Inside a sealed sheet-metal control box, a 400 mm DIN rail with 1.6 kg of electrical units must be held off the back wall, which may not be pierced. The rail is 35 mm wide and takes M4 screws from the front. Measured from its middle, the units cover -179 to -49, -35 to 55 and 57 to 182 mm, and the rail should come off with them in place. An M5 earth stud is needed beside the rail. The back wall is 557 x 347 mm inside, and the rail's seat may stand up to 30 mm in front of it. Six are made a year.

A hat section gives the rail a raised seat and two flanges to spot weld to the wall, so nothing goes through it. It is folded from 2 mm DC01, 460 long and 20 high, with a top 44 wide for the 35 mm rail and flanges of 18.

The screws need threads that nobody can reach from behind, so M4 clinch nuts are pressed into three 5.4 holes. Their places follow the gaps between the units: -190, -42 and 190 from the middle. A driver reaches all three with every unit in place. The space under the top takes the nuts and the screw ends.

The carrier runs 30 past the rail at each end, and at 215 a 5 mm hole holds the pressed-in earth stud.

The model, in CadQuery:

```python
"""Rail carrier."""

import cadquery as cq

CLINCH = {4: (5.4, 7.9, 2), 5: (6.4, 8.7, 2)}  # hole, body, height
CARRIER_LENGTH, CARRIER_W, CARRIER_H, CARRIER_FLANGE, CARRIER_T = 460, 44, 20, 18, 2
DIN_SCREW_X = (-190, -42, 190)
EARTH_X = 215

side, low = CARRIER_W / 2, CARRIER_T - CARRIER_H
inner, edge = side - CARRIER_T, side + CARRIER_FLANGE


def is_bend(e):
    return abs(e.Center().y) < side + 0.1


def is_outside(e):
    return abs(e.Center().z + CARRIER_H / 2) > CARRIER_H / 2 - 0.1


carrier = (
    cq.Workplane("YZ")
    .polyline([
        (edge, low), (side, low), (side, 0), (-side, 0), (-side, low), (-edge, low),
        (-edge, -CARRIER_H), (-inner, -CARRIER_H), (-inner, -CARRIER_T),
        (inner, -CARRIER_T), (inner, -CARRIER_H), (edge, -CARRIER_H),
    ])
    .close()
    .extrude(CARRIER_LENGTH / 2, both=True)
)

# The inside radius is one thickness
carrier = carrier.edges("|X").filter(lambda e: is_bend(e) and not is_outside(e)).fillet(CARRIER_T)
carrier = carrier.edges("|X").filter(lambda e: is_bend(e) and is_outside(e)).fillet(2 * CARRIER_T)

din_holes = (
    cq.Workplane("XY")
    .pushPoints([(x, 0) for x in DIN_SCREW_X])
    .circle(CLINCH[4][0] / 2)
    .extrude(-CARRIER_T)
)
earth_hole = cq.Workplane("XY").center(EARTH_X, 0).circle(5 / 2).extrude(-CARRIER_T)

result = carrier.cut(din_holes).cut(earth_hole)
```
